A small robot carries a distance probe. This part holds the probe on the robot's tool flange.

Datum: centre of the flange face, z outward.
- The flange has four M5 threads on a 31.5 mm circle at 45° to the axes, and a 5 mm pin on the same circle at +x.
- The probe is a 15 mm cylinder on the z axis, from z 54 to its tip at z 113. It must be adjustable along z.
- Its angled plug fills the space behind it from z 32. The lead leaves toward +y at z 41.
- The part may not come nearer than 25 mm to the tip.
- Light load: probe and plug weigh 55 g, but the arm moves fast.
- Fitted with an ordinary hex key, indoors.
- 1,500 a year.

The probe, its plug and the flange screws all want the same centre line, so I use an open C-shape: a 10 mm base, a 10 mm top and a back joining them, 77 mm high in all. The probe passes through a 15 mm reamed hole in the top, and its plug hangs free in the opening.

A window 36 mm wide in the back lets the lead out toward +y. It leaves two posts, 6.5 × 10 mm each, which is plenty for 55 g. The heads of the two rear flange screws set its width, as they reach into the window. At 31 mm, the 2.2 mm radii in its lower corners would rise about 0.75 mm under the heads, which then couldn't seat flat; at 36 mm, the radii start about 0.8 mm outside them.

The top would block the hex key, so it has four 6 mm holes in line with the flange screws. An M4 set screw from the front clamps the probe at the height chosen. A 5 mm reamed hole for the pin sets the angle.

The top narrows to 28 mm at the front. Milled from 6061 bar, the frame needs no tooling, and its pockets are open to the cutter.

CAD program (FreeCAD, mm):

```python
"""Tool frame."""

import math
import FreeCAD as App
import Part
from FreeCAD import Vector

LEFT, UP, DOWN = Vector(0, 1, 0), Vector(0, 0, 1), Vector(0, 0, -1)
PITCH = {2: 0.4, 2.5: 0.45, 3: 0.5, 4: 0.7, 5: 0.8, 6: 1, 8: 1.25, 10: 1, 16: 1.5, 27: 1.5}
CLEARANCE = {2: 2.4, 2.5: 2.9, 3: 3.4, 4: 4.5, 5: 5.5, 6: 6.6}
DRILL_POINT = 140


def ring(diameter, count, first=0, centre=(0, 0)):
    turns = [math.radians(first + 360 * k / count) for k in range(count)]
    return [(centre[0] + diameter / 2 * math.cos(t), centre[1] + diameter / 2 * math.sin(t)) for t in turns]


def holes(kind, d, depth, way, level, spots=((0, 0),)):
    """Holes that start on the face at this level and run along way. Spots are (y, z), (x, z) or (x, y)."""
    axis = [abs(c) for c in way].index(1)
    return kind, d, depth, way, [Vector(*spot[:axis], level, *spot[axis:]) for spot in spots]


FLANGE_CIRCLE = 31.5
FRAME_W, FRAME_BACK, FRAME_FRONT, FRAME_H, FRAME_T, FRAME_TIP, FRAME_WINDOW = 49, 23, -17, 77, 10, 28, 36
PROBE_D = 15
FRAME_HOLES = {
    "screws": holes("drill", CLEARANCE[5], FRAME_T + 1, UP, 0, ring(FLANGE_CIRCLE, 4, 45)),
    "pin": holes("ream", 5, 7, UP, 0, ring(FLANGE_CIRCLE, 1)),
    "key holes": holes("drill", 6, FRAME_T + 1, DOWN, FRAME_H, ring(FLANGE_CIRCLE, 4, 45)),
    "probe": holes("ream", PROBE_D, FRAME_T + 2, DOWN, FRAME_H),
    "set screw": holes("tap", 4, -FRAME_FRONT - PROBE_D / 2 + 2, LEFT, FRAME_FRONT, [(0, FRAME_H - FRAME_T / 2)]),
}


def drilled_depth(kind, d, depth):
    """How deep the drill's full diameter goes: three pitches past a thread, 1 past a reamer."""
    return depth + {"tap": 3 * PITCH.get(d, 0), "ream": 1}.get(kind, 0)


def drill_size(kind, d):
    return round(d) - 0.2 if kind == "ream" else d - (PITCH[d] if kind == "tap" else 0)


def cutters(*groups):
    """The metal that these holes take away."""
    out = []
    for kind, d, depth, way, mouths in groups:
        r, core, bottom = d / 2, drill_size(kind, d) / 2, drilled_depth(kind, d, depth)
        point = core / math.tan(math.radians(DRILL_POINT / 2))
        for mouth in mouths:
            tool = Part.makeCylinder(core, bottom + 1, mouth - way, way)
            tool = tool.fuse(Part.makeCone(core, 0, point, mouth + way * bottom, way))
            if kind != "drill":
                tool = tool.fuse(Part.makeCylinder(r, depth + 1, mouth - way, way))
            out.append(tool)
    return out


FRAME_TOP = [(-FRAME_TIP / 2, FRAME_FRONT), (FRAME_TIP / 2, FRAME_FRONT), (FRAME_W / 2, FRAME_BACK - FRAME_T), (FRAME_W / 2, FRAME_BACK),
             (-FRAME_W / 2, FRAME_BACK), (-FRAME_W / 2, FRAME_BACK - FRAME_T)]

# inside corners are left round by the cutter; the window's lie outside the heads of the rear screws
mouth = Part.makeBox(2 * FRAME_W, FRAME_BACK - FRAME_FRONT, FRAME_H - 2 * FRAME_T,
                     Vector(-FRAME_W, FRAME_FRONT - FRAME_T, FRAME_T))
window = Part.makeBox(FRAME_WINDOW, FRAME_T + 1, FRAME_H - 2 * FRAME_T,
                      Vector(-FRAME_WINDOW / 2, FRAME_BACK - FRAME_T - 0.5, FRAME_T))
window = window.makeFillet(2.2, [e for e in window.Edges if e.BoundBox.YLength > FRAME_T])

frame = Part.makeBox(FRAME_W, FRAME_BACK - FRAME_FRONT, FRAME_H - FRAME_T, Vector(-FRAME_W / 2, FRAME_FRONT, 0))
top = Part.makePolygon([Vector(x, y, FRAME_H - FRAME_T) for x, y in FRAME_TOP + FRAME_TOP[:1]])
frame = frame.fuse(Part.Face(top).extrude(UP * FRAME_T)).removeSplitter()
frame = frame.cut(mouth).cut(window).removeSplitter()
frame = frame.cut(cutters(*FRAME_HOLES.values())).removeSplitter()

result = frame
Part.show(result)
```
